A pressing roller, 100 mm across, runs between two side plates on a fork. Design the side plate from which the axle is secured.

Datum is the axle's centre on the fork's side face. The axle is 19.95 mm and must be held without play that can be felt. The fork has two M8 threads, 13 mm deep, 52 mm behind the axle and 32 mm either side of its line. Its solid part starts 53 mm from the axle's centre. A small plate that locks the axle lies on your outer face, with two M6 screws 16 mm ahead of the axle and ±25 mm across, reaching 8 mm deep.

Your plate takes half of 2,000 N toward the fork and half of 375 N sideways. Only the roller may touch the pipe's wall, and nothing may stand out round the M8 screws. Wet; 12 a year.

Two M8 screws carry everything: 500 N each from the pressing force, and about 150 N more from the sideways load, 188 N x 52 mm over 64 mm. That is easy for aluminium, so thickness follows from the threads. 10 mm of 6061 holds the M6 screws over 8 mm and hides the M8 heads in countersinks.

The front is a half circle of 48 mm radius round the axle, 2 mm inside the roller, so the plate clears the wall at any angle. The back runs straight to 66 mm behind the axle and covers the screws, with 4 mm corner radii.

The axle hole is reamed to 20 mm, with a lead-in on the outside. Bearing pressure there is 1,000 / (20 x 10) = 5 MPa. I mill outline and holes from plate, so that hole and screws keep their distance and the axle lies square.

The model, in build123d:

```python
"""Keeper cheek."""

from build123d import *

CLEAR = {5: 5.5, 6: 6.6, 8: 9, 10: 11, 12: 13.5, 16: 17.5}  # ISO 273 medium
SINK = 2.24  # ISO 10642 head, in thread diameters
LEAD_IN = 0.5
CLAMP_R = 4
CHEEK_R = 48
CHEEK_L = 66
CHEEK_T = 10
CHEEK_SCREWS = [(-52, -32), (-52, 32)]
KEEPER_SCREWS = [(16, -25), (16, 25)]
AXLE_D = 20
UP = (Align.CENTER, Align.CENTER, Align.MIN)


def level(points, z):
    return [(x, y, z) for x, y in points]


def drill(points, way, d, depth):
    """Plain holes that enter at the points and run the given way."""
    with Locations(*[Plane(p, z_dir=way) for p in points]):
        Cylinder(d / 2, depth, align=UP, mode=Mode.SUBTRACT)


def lead_in(points, way, d):
    with Locations(*[Plane(p, z_dir=way) for p in points]):
        Cone(d / 2 + LEAD_IN, d / 2, LEAD_IN, align=UP, mode=Mode.SUBTRACT)


def countersink(points, way, d, depth):
    drill(points, way, CLEAR[d], depth)
    with Locations(*[Plane(p, z_dir=way) for p in points]):
        Cone(SINK * d / 2, CLEAR[d] / 2, (SINK * d - CLEAR[d]) / 2, align=UP, mode=Mode.SUBTRACT)


def cheek_outline():
    with BuildSketch() as outline:
        Circle(CHEEK_R)
        Rectangle(CHEEK_L, 2 * CHEEK_R, align=(Align.MAX, Align.CENTER))
        fillet(outline.vertices().group_by(Axis.X)[0], CLAMP_R)
    return outline.sketch


keeper = True

with BuildPart() as cheek:
    extrude(cheek_outline(), amount=CHEEK_T)
    drill([(0, 0, 0)], (0, 0, 1), AXLE_D, CHEEK_T)
    lead_in([(0, 0, CHEEK_T)], (0, 0, -1), AXLE_D)
    countersink(level(CHEEK_SCREWS, CHEEK_T), (0, 0, -1), 8, CHEEK_T)
    if keeper:
        drill(level(KEEPER_SCREWS, 0), (0, 0, 1), 6, CHEEK_T)

result = cheek.part
```
